Two lengths of an overhead aluminium runway rail meet end to end, and trolley wheels roll across the joint inside. We need the piece that bridges the joint on each outer side of the rail and keeps the ends level. Measured from the joint, each rail end has M6 threads at 40 and 80 mm, 10 mm deep, all on one line. On one side a conductor duct runs along the rail, its top 12 mm below that line. A trolley crossing the joint can put 0.6 kN of vertical shear through each piece. The fitters must be able to level the ends before tightening. Dry hall, 160 pieces a year.

The piece passes shear from one rail end to the other and has to stay above the duct. I use 20 x 8 mm bright flat bar in S235, sawn to 200 mm, drilled and zinc plated. Centred on the screws, a 20 mm bar reaches 10 mm down and leaves 2 mm over the duct.

Bending is worst at the inner screw: 600 N x 40 mm = 24 N m. Through the hole the section modulus is about 510 mm³, so the stress is 47 MPa, low for this steel.

The four holes are 6.6 mm for M6. That gives 0.3 mm each way, enough to bring the rail ends level before the screws are tightened. The pattern is symmetrical, so the plate cannot be fitted the wrong way round. The outer holes lie 20 mm from the ends. Bright bar is flat and true to width as bought, so neither face needs milling.

The part in FreeCAD (millimetres):

```python
"""Fishplate."""

import FreeCAD as App
import Part
from FreeCAD import Vector

CLEAR = {4: 4.5, 5: 5.5, 6: 6.6, 8: 9, 10: 11, 12: 13.5}
FISH_L, FISH_W, FISH_T, FISH_SCREWS = 200, 20, 8, (40, 80)
BOTH = (-1, 1)
FISH_HOLES = [(s * x, 0) for s in BOTH for x in FISH_SCREWS]

plate = Part.makeBox(FISH_L, FISH_W, FISH_T, Vector(-FISH_L / 2, -FISH_W / 2, 0))
holes = [Part.makeCylinder(CLEAR[6] / 2, FISH_T + 2, Vector(x, y, -1)) for x, y in FISH_HOLES]

result = plate.cut(holes)
Part.show(result)
```
